This hub joins a hollow plastic track wheel to its axle and passes up to 19 N m, with about 500 N of radial load, in mud and rain. From the wheel's middle plane, the 15 mm axle has a 17 mm shoulder 30 mm inboard and a circlip 30 mm outboard, with a 5 mm wide, 25 mm long round-ended key between them that stands 2 mm out of the shaft. The wheel's two webs, each 7 mm thick with a 24 mm bore, begin 23 mm either side of that plane, and the outer one has three countersunk M5 holes on a 29 mm radius; 200 hubs are needed a year.

The key decides the material. At 7.5 mm radius, 19 N m puts 2,530 N on it, and its 20 mm straight flank bears 2 mm deep in the hub: 63 MPa. That is about where a plastic would yield, but easy for 6061-T6.

The hub is turned, 60 mm long, so shoulder and circlip hold it without a spacer. Its 15.03 mm bore slides onto the axle, and the keyway is broached right through. Spigots of 23.95 mm at both ends centre the two webs.

A 68 mm flange, 6 mm thick, backs the outer web from inside. Three M5 threads in it take the wheel's screws, each loaded with 19,000 / 29 / 3 = 218 N. The inner web only sits on its spigot, so the wheel can be closed from that side. The hub is anodised black against the wet.

The part in build123d (millimetres):

```python
"""Wheel hub."""

import math
from functools import cache
from build123d import *

LEAD_IN = 0.4
WHEEL_HALF = 30
WHEEL_WEB = 7
HUB_SCREW_R = 29
HUB_D, HUB_FLANGE_D, HUB_FLANGE_T = 24, 68, 6
AXLE_D = 15
HEAD = (Align.CENTER, Align.CENTER, Align.MAX)


def polar(r, degrees):
    return r * math.cos(math.radians(degrees)), r * math.sin(math.radians(degrees))


def bore(d, depth):
    Cylinder(d / 2, depth, align=HEAD, mode=Mode.SUBTRACT)


def stepped(start, outside, inside=(), broken=LEAD_IN):
    """Half section (r, z) of a turned piece from z = start: outside and inside are steps (diameter, up to z).
    Outer corners are chamfered, but not the edges of grooves and of steps too small for it."""
    def run(steps):
        ends = [start, *(z for _, z in steps)]
        return [(d / 2, z) for (d, _), a, b in zip(steps, ends, ends[1:]) for z in (a, b)]
    corners = run(outside) + run(inside or [(0, outside[-1][1])])[::-1]
    corners = [p for p, q in zip(corners, corners[1:] + corners[:1]) if p != q]
    section = []
    for a, b, c in zip(corners[-1:] + corners, corners, corners[1:] + corners[:1]):
        convex = (b[0] - a[0]) * (c[1] - b[1]) - (b[1] - a[1]) * (c[0] - b[0]) > 0
        if convex and b[0] > 0 and min(math.dist(a, b), math.dist(b, c)) > 2.4 * broken > 0:
            section += [tuple(b[i] + (p[i] - b[i]) * broken / math.dist(p, b) for i in (0, 1)) for p in (a, c)]
        else:
            section.append(b)
    return section


def half_section(points):
    with BuildSketch(Plane.XZ) as sketch:
        Polygon(*points, align=None)
    return sketch.sketch


KEYS = {5: (3, 2.3)}  # DIN 6885: depth in the shaft and in the hub


def key_way(size, d):
    """Broaches a keyway on +x of a bore along z."""
    Box(d / 2 + KEYS[size][1], size, 400, align=(Align.MIN, Align.CENTER, Align.CENTER), mode=Mode.SUBTRACT)


HUB_FACE = WHEEL_HALF - WHEEL_WEB
HUB_SECTION = stepped(-WHEEL_HALF, [(HUB_D - 0.05, HUB_FACE - HUB_FLANGE_T), (HUB_FLANGE_D, HUB_FACE), (HUB_D - 0.05, WHEEL_HALF)], [(AXLE_D + 0.03, WHEEL_HALF)])
HUB_SCREWS = [polar(HUB_SCREW_R, 120 * k) for k in range(3)]


@cache
def make_wheel_hub():
    with BuildPart() as hub:
        revolve(half_section(HUB_SECTION), Axis.Z)
        key_way(5, AXLE_D)
        with Locations(*[(x, y, HUB_FACE) for x, y in HUB_SCREWS]):
            bore(5, HUB_FLANGE_T)
    return hub.part


result = make_wheel_hub()
```
